Limit and home switches on a gear shaper's stroke drive are worked by small dogs on its swinging arm.

What the dog must do and fit:
- Sit on an aluminium rail 14 wide, with a T-slot: mouth 6 wide between lips 3 thick, then 11 wide and 4 deep.
- Be moved along the rail and locked again by a setter with a hand key.
- Press a switch plunger whose free tip is 4.5 mm above the rail's face. The switch changes over by 2.5 mm of travel, and the plunger bottoms at 5.
- Plunger end: 10 across, its edge rounded by 4.
- Meet the plunger from either direction, at up to 15 mm/s.
- Last in oil mist, with several contacts a day.

Three are used in each machine, so 60 a year.

The plunger slides over this piece, so it is steel, C45, milled and blackened. At 15 mm/s and a few contacts a day it needs no hardening.

Its top is 8 mm above the rail. That presses the plunger 8 - 4.5 = 3.5 mm, enough to switch, with 1.5 mm left before it bottoms.

The dog is 40 long and 10 wide. Ramps at both ends rise from 1 to 8 mm over 14 mm, about 27 degrees. They start well under the plunger's tip, so it is lifted gently from either side.

A tongue 5.8 wide and 2.5 deep keeps the dog straight in the 6 mm slot. It stops short of the lips' underside, so a nut in the slot can clamp them.

One M3 screw does that, its head sunk 1 mm below the top. The rounded plunger dips about 0.5 mm into the 6 mm recess, which still leaves 3 mm of travel.

The model, in CadQuery:

```python
"""Trip dog."""

import cadquery as cq

END_PLAY = 0.1
RAIL_TRACK = (6, 3)
DOG, DOG_TONGUE = (40, 10, 8, 1, 14), 2.5  # length, width, height, height at the ends, ramp
CLEAR = {3: 3.4, 4: 4.5, 5: 5.5, 6: 6.6, 8: 9, 10: 11, 12: 13.5, 16: 17.5}
SINK = {3: 6, 4: 8, 5: 10, 6: 11, 8: 14, 10: 18, 12: 20}

DOG_SCREW = DOG[2] - 4


def dog_blank():
    length, width, height, toe, ramp = DOG
    half = [(length / 2, -DOG_TONGUE), (length / 2, toe), (length / 2 - ramp, height)]
    return (
        cq.Workplane("YZ")
        .polyline([*half, *((-y, z) for y, z in reversed(half))])
        .close()
        .extrude(width / 2, both=True)
    )


length, width, height, *_ = DOG
dog = dog_blank()
for side in (-1, 1):
    inner = RAIL_TRACK[0] / 2 - END_PLAY
    dog = dog.cut(
        cq.Workplane("XY", origin=(side * (inner + width) / 2, 0, -DOG_TONGUE))
        .box(width - inner, length, DOG_TONGUE, centered=(True, True, False))
    )

# Clearance hole under the head, and a counterbore over it.
dog = (
    dog.faces(">Z")
    .workplane(origin=(0, 0, 0))
    .cboreHole(CLEAR[3], SINK[3], height - DOG_SCREW)
)

result = dog
```
